Two drawers run side by side in the top row of a chest, and this upright stands between them and carries one slide of each. Distances in mm run back from the case's front plane and up from the lower rails.

- It stands between two lower and two upper rails, 162 apart, at 0 to 45 and 379 to 424. Every rail has two 8 mm pins standing 18 out, 11 either side of its middle.
- A 2 mm strip covers its front edge, flush with the front plane.
- One slide on each face, centred 62 up. Slide holes lie at 36, 100 and 260, each with a second hole 24 behind it. The screws are 4 × 16, and the slide takes up 1.4 of their length.
- Thickness up to 25, to save drawer room.
- A child on the middle of an open drawer puts up to 354 N, downwards, on one screw.
- 600 a year.

The two slides sit back to back, which is the difficulty here. Each screw goes nearly 15 mm into the wood, so two on one axis would need about 30 mm of thickness, and only 25 is allowed. I use both holes of each pair: one face takes the front holes and the other takes those 24 mm behind. The screws then pass each other in a 20 mm board.

The board is oak-veneered plywood, 422 deep and 162 high, starting 2 mm back to leave room for the front strip. Six 2.8 mm pilots go right through, so one drilling serves both faces. The worst screw presses on the wood with 354 / (4 × 14.6) = 6 MPa on average. The slide loads it at the board's face, so it tilts, and the pressure there peaks at about four times that, 24 MPa. Plywood of 500 kg/m³ crushes under a 4 mm screw at about 0.11 × 500 × 4^-0.3 = 36 MPa, so it holds.

The top and bottom edges have four 8.1 mm holes each, at 11.5, 33.5, 390.5 and 412.5 from the front. They are 19 deep for the 18 mm pins, with 1 mm for glue.

The part in OpenSCAD (millimetres):

```openscad
// Divider.

$fn = 96;

DEPTH = 440;
HEIGHT = 1060;
PANEL = 20;  // rails, and boards with their veneers
LIP = 2;  // solid oak lipping on the boards' show edges
ROWS = 5;
PITCH = HEIGHT / ROWS;
RAIL_W = 45;
BACK_FACE = DEPTH - 16;
RAIL_Y = [RAIL_W / 2, BACK_FACE - RAIL_W / 2];
WEB_Z = [HEIGHT - PITCH, HEIGHT - 1.5 * PANEL];  // the rails under and over the divider
DIVIDER_H = WEB_Z[1] - WEB_Z[0] - PANEL;
DIVIDER_L = RAIL_Y[1] + RAIL_W / 2;
DOWEL_D = 8;
DOWEL_L = 30;
DOWEL_HOLE = DOWEL_D + 0.1;
GLUE_ROOM = 1;
IN_FACE = 12;  // a case dowel's length in the face of a board
EDGE_BORE = DOWEL_L - IN_FACE + GLUE_ROOM;
RAIL_DOWELS = [-11, 11];
PILOT = 2.8;
RUNNER_SETBACK = 2;  // behind the box's front
SLIDE_Z = 57;  // over the box's lower edge
SHUT_GAP = 1;  // between a shut front and the case, so that the slide reaches its detent
SLIDE_SETBACK = RUNNER_SETBACK - SHUT_GAP;  // behind the case's front
CABINET_HOLES = [35, 99, 259];
SECOND_HOLE = 24;  // behind the first in each mounting tab, so that screws from both faces of the divider pass each other
BOX_LIFT = 5;
EPS = 0.01;

module dowel_holes() {
    for (y = RAIL_Y, d = RAIL_DOWELS, z = [-EPS, DIVIDER_H - EDGE_BORE])
        translate([0, y + d, z])
            cylinder(d = DOWEL_HOLE, h = EDGE_BORE + EPS);
}

module screw_holes() {
    for (y = CABINET_HOLES, d = [0, SECOND_HOLE])
        translate([0, SLIDE_SETBACK + y + d, BOX_LIFT + SLIDE_Z])
            rotate([0, 90, 0])
                cylinder(d = PILOT, h = PANEL + 2 * EPS, center = true);
}

module divider() {
    difference() {
        translate([-PANEL / 2, LIP, 0])
            cube([PANEL, DIVIDER_L - LIP, DIVIDER_H]);
        dowel_holes();
        screw_holes();
    }
}

divider();
```
